The rear end of a warehouse vehicle needs an outer skin that also lets the battery out. 300 a year.

Heights from the floor, x from the centreline, in mm.
- The skin runs between side panels 630 apart, joining them 300 behind the vehicle's centre. The rear face is 470 behind it; corners have radius 145.
- It covers heights 25 to 280, under a cover whose lip reaches down to 276.
- M5 screws into the frame at heights 40 and 262: at x = ±157 on the rear, and on each side 313 behind the centre.
- A battery 236 wide and 148 high, its underside at 89, slides out backward.
- A removable door, 284 wide from 70 to 245, closes that opening. Its M4 screws are at (±93, 77) and (±135, 220), with no access behind.
- Each corner shows a curved lamp 9.6 high over 68.5° at height 224.
- An M18 sensor sits at x = 0, height 262. A trim band covers the top, with an M5 bolt in each corner at 262.

The skin bends in one direction only, so it can be a single flat blank, about 840 x 255 mm, with two rolled corners. At 300 a year that avoids press tooling. DC01 of 1.52 mm rolls easily and takes powder coat.

Every opening is laser-cut while the sheet is flat, including the lamps' slots, which are 10 mm high and follow 70° of each corner.

The battery's window is 254 mm wide and runs from height 86 to 241. That leaves 9 mm at each side, 3 mm below and 4 mm above the pack. The door overlaps it all round and hides the edge. The lower corners have 18 mm radii, which the pack's corners still clear.

Nobody can reach behind the door's screws, so four 5.4 mm holes take self-clinching M4 nuts. The frame screws have 5.5 mm holes. The skin ends 25 mm past each rolled corner, which leaves a flat strip for the side screws.

CAD program (build123d, mm):

```python
"""Rear shell."""

from collections import namedtuple
from math import radians, tan
from build123d import *

X, Y, Z = Vector(1, 0, 0), Vector(0, 1, 0), Vector(0, 0, 1)  # right, forward, up; the panel is at the rear
SIDES = (1, -1)
T_SKIN = 1.52
PITCH = {3: 0.5, 4: 0.7, 5: 0.8, 6: 1, 8: 1.25, 10: 1.5}
CLEAR = {3: 3.4, 4: 4.5, 5: 5.5, 6: 6.6, 8: 9, 10: 11}
BODY_W, BODY_L, BODY_R = 630, 940, 145
SIDE_X, END_Y = BODY_W / 2, BODY_L / 2
CORNER_X, CORNER_Y = SIDE_X - BODY_R, END_Y - BODY_R
GROUND, SHELL_TOP, SEAM_Y, SEAM_GAP = 25, 280, 300, 0.6
LOW_SCREW_Z, BAND_SCREW_Z, END_POST_X, SEAM_SCREW_Y = 40, 262, 157, (SEAM_Y - 13, SEAM_Y + 13)
LAMP_Z = 224
LAMP_H = 10
LAMP_ARC = 70
SONAR_HOLE = 18.5
PANEL_SCREWS = [(s * x, z) for x, z in ((93, 77), (135, 220)) for s in SIDES]
PANEL_WINDOW_W, PANEL_WINDOW_Z, PANEL_WINDOW_R = 254, (86, 241), 18  # the panel is the battery's door
Holes = namedtuple("Holes", "kind spots along d depth blind")  # kind: plain, tapped, reamed or sunk (for a countersunk screw of size d)


def sink_d(d):
    return 2.24 * d + 0.2  # ISO 10642 head, just under flush


def pilot_depth(holes):
    """How deep a blind hole is drilled at its full diameter."""
    return holes.depth + (3 * PITCH[holes.d] if holes.kind == "tapped" else 1 if holes.kind == "reamed" else 0)


def hole_shape(holes):
    """One hole, from the origin along +z."""
    r = (CLEAR[holes.d] if holes.kind == "sunk" else holes.d) / 2
    side = [(r, 0), (r, holes.depth)]
    if holes.kind == "sunk":
        side[:1] = [(sink_d(holes.d) / 2, 0), (r, sink_d(holes.d) / 2 - r)]
    tip = holes.depth
    if holes.blind:
        core = r - {"tapped": PITCH.get(holes.d, 0) / 2, "reamed": 0.1}.get(holes.kind, 0)
        side += [(core, holes.depth), (core, pilot_depth(holes))] if core < r else []
        tip = pilot_depth(holes) + core / tan(radians(59))
    return Solid.revolve(Face(Wire.make_polygon([(x, 0, z) for x, z in [(0, 0), *side, (0, tip)]])), 360, Axis.Z)


def drill(*groups):
    """Takes groups of holes out of the part that is being built."""
    add([Plane(spot, z_dir=holes.along).location * hole_shape(holes) for holes in groups for spot in holes.spots], mode=Mode.SUBTRACT)


def outline(corners, plane=Plane.XY):
    """A sketch through corners (x, y) or (x, y, radius)."""
    with BuildSketch() as flat:
        with BuildLine():
            Polyline([c[:2] for c in corners], close=True)
        make_face()
        for x, y, radius in (c for c in corners if len(c) == 3):
            fillet(flat.vertices().sort_by_distance((x, y, 0))[0], radius)
    face = flat.face()
    return Sketch([plane * (face if face.normal_at().Z > 0 else -face)])


def mirrored(half):
    """Corners for x >= 0, and back through their images."""
    return half + [(-c[0], *c[1:]) for c in reversed(half) if c[0]]


def bent_strip(corners, t, radius, plane=Plane.XZ):
    """The section of sheet whose outer face runs through corners, turning left at each."""
    points = [Vector(c) for c in corners]
    normals = [Z.cross((b - a).normalized()) for a, b in zip(points, points[1:])]
    inner = [p + (m + n) * (t / (1 + m.dot(n))) for p, m, n in zip(points, [normals[0], *normals], [*normals, normals[-1]])]
    rounded = lambda row, r: [(p.X, p.Y, r) if 0 < k < len(row) - 1 else (p.X, p.Y) for k, p in enumerate(row)]
    return outline(rounded(points, radius + t) + rounded(inner[::-1], radius), plane)


def end_strip(out, radius):
    """In plan: a strip of skin round the rear end, from seam to seam, its outer face so far outside the shell."""
    x, y, seam = SIDE_X + out, END_Y + out, SEAM_Y + SEAM_GAP / 2
    return bent_strip([(-x, -seam), (-x, -y), (x, -y), (x, -seam)], T_SKIN, radius - T_SKIN, Plane.XY)


def skin_holes(z, out):
    """The screw holes of a rear strip at height z, from so far outside the shell."""
    return [Holes("plain", [(s * END_POST_X, -END_Y - out, z) for s in SIDES], Y, CLEAR[5], 2 * T_SKIN, False),
            *[Holes("plain", [(s * (SIDE_X + out), -SEAM_SCREW_Y[1], z)], X * -s, CLEAR[5], 2 * T_SKIN, False) for s in SIDES]]


def corner_way(side):
    return Vector(side, -1, 0).normalized()


def corner_spot(side, out, z):
    return Vector(side * CORNER_X, -CORNER_Y, z) + corner_way(side) * (BODY_R + out)


def band_holes():
    """Screws into the posts, a bolt in each corner, and the sonar in the middle."""
    return [*skin_holes(BAND_SCREW_Z, T_SKIN), Holes("plain", [(0, -END_Y - T_SKIN, BAND_SCREW_Z)], Y, SONAR_HOLE, 2 * T_SKIN, False),
            *[Holes("plain", [corner_spot(s, 3, BAND_SCREW_Z)], -corner_way(s), CLEAR[5], 6, False) for s in SIDES]]


def corner_plane(side, arc):
    """Upright through a rear corner's axis, where an arc about the corner's middle begins."""
    return Plane(Pos(side * CORNER_X, -CORNER_Y) * Rot(0, 0, -90 + side * 45 - arc / 2) * Plane.XZ.location)


def end_shell():
    """What both ends share; drawn at the rear."""
    with BuildPart() as shell:
        extrude(Pos(0, 0, GROUND) * end_strip(0, BODY_R), SHELL_TOP - GROUND)
        drill(*skin_holes(LOW_SCREW_Z, 0), *band_holes())
        for side in SIDES:  # slots for the corner lamps
            with BuildSketch(corner_plane(side, LAMP_ARC)):
                with Locations((BODY_R, LAMP_Z)):
                    Rectangle(10, LAMP_H)
            revolve(axis=Axis((side * CORNER_X, -CORNER_Y, 0), Z), revolution_arc=LAMP_ARC, mode=Mode.SUBTRACT)
    return shell.part


REAR = Plane.XZ.offset(END_Y)  # the shell's rear face, looking out
CLINCH_HOLE = 5.4  # for M4 self-clinching nuts

low, high = PANEL_WINDOW_Z
with BuildPart() as shell:
    add(end_shell())
    extrude(outline(mirrored([(PANEL_WINDOW_W / 2, low, PANEL_WINDOW_R), (PANEL_WINDOW_W / 2, high, 5)]), REAR), -T_SKIN, mode=Mode.SUBTRACT)
    with BuildSketch(REAR):
        with Locations(PANEL_SCREWS):
            Circle(CLINCH_HOLE / 2)
    extrude(amount=-T_SKIN, mode=Mode.SUBTRACT)

result = shell.part
```
